- All connections and service controls of an industrial arm pass through this plate, at the rear of its base.
- Datum: plate centre, seen from outside.
- Base: rear face 340 × 200 mm; window from x −137 to 137 and y −70 to 66; M6 threads at x 0, ±150 with y ±80, and at x ±150 with y 0. A foam gasket lies between.
- Two power sockets: cut-out 112 × 35, flange 140 × 43, M4 screws at 130 × 32.
- Screw-in parts: signal socket M20 × 1.5, air fitting M14 × 1.5, spare supply M16 × 1.5, six buttons M16 × 1 and three fuse holders M14 × 1 (heads 18 mm), battery holder M24 × 1.5 (head 30 mm).
- Each button releases the brake of one axis, from axis 6 at the left to axis 1 at the right.
- Two M6 earth screws hold their leads on the plate's inside, and need bare metal there.
- Fuses and battery are changed with every cable plugged in.
- Coolant mist; 150 a year.

Most of these parts screw in, so the plate should hold threads and save the nuts behind it. S235 plate, 4.76 mm thick, gives three turns at 1.5 mm pitch and nearly five at 1 mm. It is laser cut to 330 × 184 mm, and its threads are drilled and tapped in a jig.

The power sockets go to the bottom, at x ±72, y −44, with 4 mm between their flanges. Their plugs then leave the top row clear. That row, at y 44, holds the six buttons at 25 mm pitch, the fuses at 24 mm and the battery at the right end, so at least 6 mm stays between heads. Signal, air and spare supply sit between, with an earth screw at each side.

All bodies fall inside the window. The plate is painted, with the earth screws' spots masked on the inside.

The six buttons look alike, and a wrong one lets another joint fall under its load. The three fuse holders look alike too. So the axis numbers, 6 to 1 from the left, stand above the buttons, and 3.15 A, 6.3 A and 0.5 A above the fuses. They are screen printed in black on the paint, 5 mm high and centred on y 60, which leaves 4.5 mm to the heads of buttons and fuses. The ink is a two-part epoxy, since coolant mist can soften a plain one.

The part in build123d (millimetres):

```python
"""Connector plate."""

import math
from collections import namedtuple
from types import SimpleNamespace as Sizes
from build123d import *

STOCK = 4
PITCH = {3: 0.5, 4: 0.7, 5: 0.8, 6: 1, 8: 1.25, 10: 1.5, 12: 1.75, 14: 2, 16: 2, 20: 2.5, 24: 3}
CLEAR = {3: 3.4, 4: 4.5, 5: 5.5, 6: 6.6, 8: 9, 10: 11, 12: 13.5, 16: 17.5, 20: 22, 24: 25}  # ISO 273
LARGE = Sizes(name="Large", kw=5.5, torque=27, rpm=4200, square=180, corner=236, flange=18, pilot=114.3, spigot=8, bolts=(200, 12), body=178, length=170, stator=156, air=112, stack=(50, 150), turns=16,
              hub=45, bearing=(35, 72, 17), front=13, seal=52, end=(24, 20, 52), key=(8, 7, 25), shield=20, ties=(167, 5, 40), brake=(134, 48, 25, 70), brake_bolts=(112, 5, 50),
              cap=156, lip=8, roof=256, tail=278, encoder=(52, 12, 16), leads=(69, 8), sockets=(44, -20), wave=(71.6, 61, 0.8, 3), preload=(6.1, 200), kg=(8.1, 6.2, 3.9, 0.2))
SMALL = Sizes(name="Small", kw=2.5, torque=8, rpm=5000, square=116, corner=152, flange=12, pilot=95, spigot=7, bolts=(130, 8), body=114, length=125, stator=96, air=68, stack=(36, 111), turns=11,
              hub=32, bearing=(25, 52, 15), front=7, seal=40, end=(19, 15, 41), key=(6, 6, 20), shield=14, ties=(105, 4, 30), brake=(74, 32, 15, 16), brake_bolts=(62, 4, 35),
              cap=96, lip=6, roof=183, tail=200, encoder=(37, 10, 12), leads=(40, 6), sockets=(28, -16), wave=(51.6, 43.5, 0.7, 2.4), preload=(3.9, 135), kg=(2.2, 1.55, 0.8, 0.1))
MOTOR = {1: LARGE, 2: LARGE, 3: LARGE, 4: SMALL, 5: SMALL, 6: SMALL}
PLUG = {"M40": Sizes(thread=32, nut=(40, 1.5, 10), d=44, rise=26, reach=40, length=70, use="power", rating="6 poles, 70 A 630 V"),
        "M23": Sizes(thread=20, nut=(23, 1, 7), d=26, rise=18, reach=26, length=42, use="signal", rating="17 poles, 9 A 125 V"),
        "M17": Sizes(thread=14, nut=(17, 1, 6), d=21, rise=14, reach=18, length=30, use="power", rating="6 poles, 20 A 630 V"),
        "M12": Sizes(thread=12, nut=(12, 1, 6), d=15, rise=12, reach=16, length=32, use="signal", rating="8 poles, 2 A 30 V")}
PANEL = Sizes(w=330, h=184, z=102, t=4.76, screws=(300, 160), power=((-72, -44), (72, -44)), signal=(-20, 4), air=(40, 4), inlet=(80, 4), earth=((-110, 4), (110, 4)),
              row=44, buttons=(-120, 25), fuses=(34, 24), cell=(114, 44))  # buttons, fuses: the first of the upper row, and their pitch
POWER = Sizes(w=140, h=43, rise=29, cutout=(112, 35), holes=(130, 32))  # heavy-duty connector, size 24B
BUTTON, INLET = Sizes(d=16, pitch=1, head=(18, 2), depth=26), Sizes(d=16, pitch=1.5, head=(20, 4), depth=15)  # the brake release buttons, and the M12 socket for their spare supply
FUSE = Sizes(d=14, pitch=1, head=(18, 10), depth=32)
FUSES = {"Release fuse": (3.15, "Brake board", (0, 27)), "Brake fuse": (6.3, "Brake board", (56, -14)), "Board fuse": (0.5, "Measuring board", (58, 15))}  # amperes, board, and its leads' place there
CELL_CASE = Sizes(d=24, pitch=1.5, head=(30, 6), depth=62, bore=15, floor=-58, spring=(8.4, 10, 6), cap=(18, 1, 7.5), knob=(26, 8))  # spring: bore, d and fitted length; cap: its thread, pitch and length
Seat = namedtuple("Seat", "plane at d depth cored over lead keep", defaults=(0, 0, 2 * STOCK, 0, 0))  # a round, flat-bottomed cut; cored: open already; keep: a spigot that stays
Flat = namedtuple("Flat", "plane at w h over depth corner", defaults=(2 * STOCK, 0, 0))  # a face or a pocket
Holes = namedtuple("Holes", "plane spots d depth kind head pitch lead", defaults=("drill", None, None, 0))  # drill, ream or tap, blind or through; head: counterbore and its depth
Lead = namedtuple("Lead", "plane at d depth")  # a lead-in of 30 degrees at the mouth of a bore, for an O-ring
Groove = namedtuple("Groove", "plane at d depth")  # in a bore, for a circlip; plane is its outer flank


def facing(direction, at):
    """The face that looks along direction and lies at that coordinate. Spots on it are the other two coordinates, in the order x, y, z."""
    k = "XYZ".index(direction[1])
    return k, int(direction[0] + "1"), at


def on(plane, spot):
    """The place of a spot on a face, with z out of the material."""
    k, sign, at = plane
    unit = lambda i, s=1: tuple(s * (j == i) for j in range(3))
    return Plane((*spot[:k], at, *spot[k:]), x_dir=unit(int(k == 0)), z_dir=unit(k, sign)).location


def corners(size, at=(0, 0)):
    return [(at[0] + x * size[0] / 2, at[1] + y * size[1] / 2) for x in (-1, 1) for y in (-1, 1)]


def tap_drill(d, pitch=None):
    return round(d - (pitch or PITCH[d]) + 0.001, 1)


def chamfered(corners):
    """The points of a turned outline; a corner (r, z, c) is broken by c."""
    points = []
    for before, corner, after in zip(corners[-1:] + corners[:-1], corners, corners[1:] + corners[:1]):
        here = Vector(*corner[:2])
        sides = [here + (Vector(*other[:2]) - here).normalized() * corner[2] for other in (before, after)] if len(corner) > 2 else [here]
        points += [(p.X, p.Y) for p in sides]
    return points


def turned(corners, place=Location(), mode=Mode.ADD):
    """Revolves an outline of (r, z) about the z of place."""
    with BuildSketch(Plane(place * Plane.XZ.location)) as half:
        Polygon(*chamfered(list(corners)), align=None)
    return revolve(half.sketch, Axis(place.position, Plane(place).z_dir), mode=mode)


def sleeve(bore, d, z0, z1, c=0):
    edge = (c,) if c else ()
    return [(bore / 2, z0, *edge * bool(bore)), (d / 2, z0, *edge), (d / 2, z1, *edge), (bore / 2, z1, *edge * bool(bore))]


def belt(corners, less=0):
    """The face inside a belt that runs anticlockwise round circles (x, y, r)."""
    wheels = [(Vector(x, y), r - less) for x, y, r in corners]
    if len(wheels) == 1:
        return Face(Wire.make_circle(wheels[0][1], Plane(wheels[0][0])))
    runs = []
    for (p, r), (q, s) in zip(wheels, wheels[1:] + wheels[:1]):
        out = (q - p).normalized().rotate(Axis.Z, -math.degrees(math.acos((r - s) / (q - p).length)))
        runs.append((p + out * r, q + out * s))
    return Face(Wire([edge for (a, b), (c, _) in zip(runs, runs[1:] + runs[:1]) for edge in (Edge.make_line(a, b), Edge.make_tangent_arc(b, b - a, c))]))


def oblong(x0, x1, y0, y1, r):
    return [(x0 + r, y0 + r, r), (x1 - r, y0 + r, r), (x1 - r, y1 - r, r), (x0 + r, y1 - r, r)]


def hole_outline(h):
    """A hole's half section. Threads stand at their major diameter, and blind ones on a deeper core hole."""
    r, top, sunk = h.d / 2, 2 * STOCK if h.head else 1, h.head[1] if h.head else 0
    mouth = [(0, top), (h.head[0] / 2, top), (h.head[0] / 2, -sunk), (r, -sunk)] if h.head else [(0, top), (r, top)]
    if h.lead:
        mouth = [(0, top), (r + h.lead + top, top), (r, -h.lead)]
    if h.kind in ("tap", "ream"):
        core, depth = (tap_drill(h.d, h.pitch) / 2, h.depth + 2 * (h.pitch or PITCH[h.d])) if h.kind == "tap" else (r - 0.15, h.depth + 2)
        return mouth + [(r, -h.depth), (core, -h.depth), (core, -depth), (0, -depth - core * math.tan(math.radians(20)))]
    if h.kind == "ream in jig":  # to the point of a 118 degree drill
        return mouth + [(r, -h.depth), (r - 0.2, -h.depth), (0, -h.depth - (r - 0.2) * math.tan(math.radians(31)))]
    return mouth + [(r, -h.depth - 1), (0, -h.depth - 1)]


def machine(cuts, place=Location()):
    """Cuts faces, seats and holes into the part in hand."""
    for cut in cuts:
        if isinstance(cut, Seat):
            r, keep, c = cut.d / 2, cut.keep / 2, cut.lead
            wall = [(r + c + 0.5, 0.5), (r, -c)] if c and not keep else [(r, cut.over)]
            spigot = [(keep, -c), (keep - c - 0.5, 0.5)] if c and keep else [(keep, cut.over if keep else wall[0][1])]
            turned([*wall, (r, -cut.depth), (keep, -cut.depth), *spigot], place * on(cut.plane, cut.at), Mode.SUBTRACT)
        elif isinstance(cut, Flat):
            with BuildSketch(Plane(place * on(cut.plane, cut.at)).offset(-cut.depth)) as area:
                RectangleRounded(cut.w, cut.h, cut.corner) if cut.corner else Rectangle(cut.w, cut.h)
            extrude(area.sketch, cut.depth + cut.over, mode=Mode.SUBTRACT)
        elif isinstance(cut, Lead):
            cone = [(cut.d / 2 + (cut.depth + z) * math.tan(math.radians(30)), z) for z in (0.5, -cut.depth - 0.5)]
            turned([(0, cone[0][1]), *cone, (0, cone[1][1])], place * on(cut.plane, cut.at), Mode.SUBTRACT)
        elif isinstance(cut, Groove):
            turned(sleeve(0, cut.d, -cut.depth, 0), place * on(cut.plane, cut.at), Mode.SUBTRACT)
        else:
            with BuildPart() as hole:
                turned(hole_outline(cut))
            with Locations(*(place * on(cut.plane, spot) for spot in cut.spots)):
                add(hole.part, mode=Mode.SUBTRACT)


def pierced(corners, *holes):
    """A flat blank: a belt's outline less round holes (spots, d)."""
    with BuildSketch() as blank:
        add(belt(corners))
        for spots, d in holes:
            with Locations(*spots):
                Circle(d / 2, mode=Mode.SUBTRACT)
    return blank.sketch


PLATE_SCREWS = [(x * PANEL.screws[0] / 2, y * PANEL.screws[1] / 2) for x in (-1, 0, 1) for y in (-1, 0, 1) if x or y]
BUTTONS, FUSE_SPOTS = ([(first + k * pitch, PANEL.row) for k in range(len(row))] for (first, pitch), row in ((PANEL.buttons, MOTOR), (PANEL.fuses, FUSES)))


def panel_outline():
    return pierced(oblong(-PANEL.w / 2, PANEL.w / 2, -PANEL.h / 2, PANEL.h / 2, 8), (PLATE_SCREWS, CLEAR[6]))


def connector_plate_blank():
    with BuildSketch() as blank:
        add(panel_outline())
        with Locations(*PANEL.power):
            RectangleRounded(*POWER.cutout, 2, mode=Mode.SUBTRACT)
    return blank.sketch


def connector_plate_holes():
    top, t = facing("+Z", PANEL.t), PANEL.t
    fine = [([PANEL.signal], PLUG["M23"].thread, 1.5), ([PANEL.air], 14, 1.5), ([PANEL.inlet], INLET.d, INLET.pitch), (BUTTONS, BUTTON.d, BUTTON.pitch),
            (FUSE_SPOTS, FUSE.d, FUSE.pitch), ([PANEL.cell], CELL_CASE.d, CELL_CASE.pitch)]
    return [Holes(top, [spot for at in PANEL.power for spot in corners(POWER.holes, at)], 4, t, "tap through"), Holes(top, PANEL.earth, 6, t, "tap through"),
            *(Holes(top, spots, d, t, "tap through", pitch=pitch) for spots, d, pitch in fine)]


# Printed on the paint, 5 high at y 60: 6 to 1 above the buttons, and 3.15 A, 6.3 A and 0.5 A above the fuses
face = connector_plate_blank()
t = PANEL.t
cuts = connector_plate_holes()

with BuildPart() as part:
    extrude(face, t, dir=(0, 0, 1))
    machine(cuts)

result = part.part
```
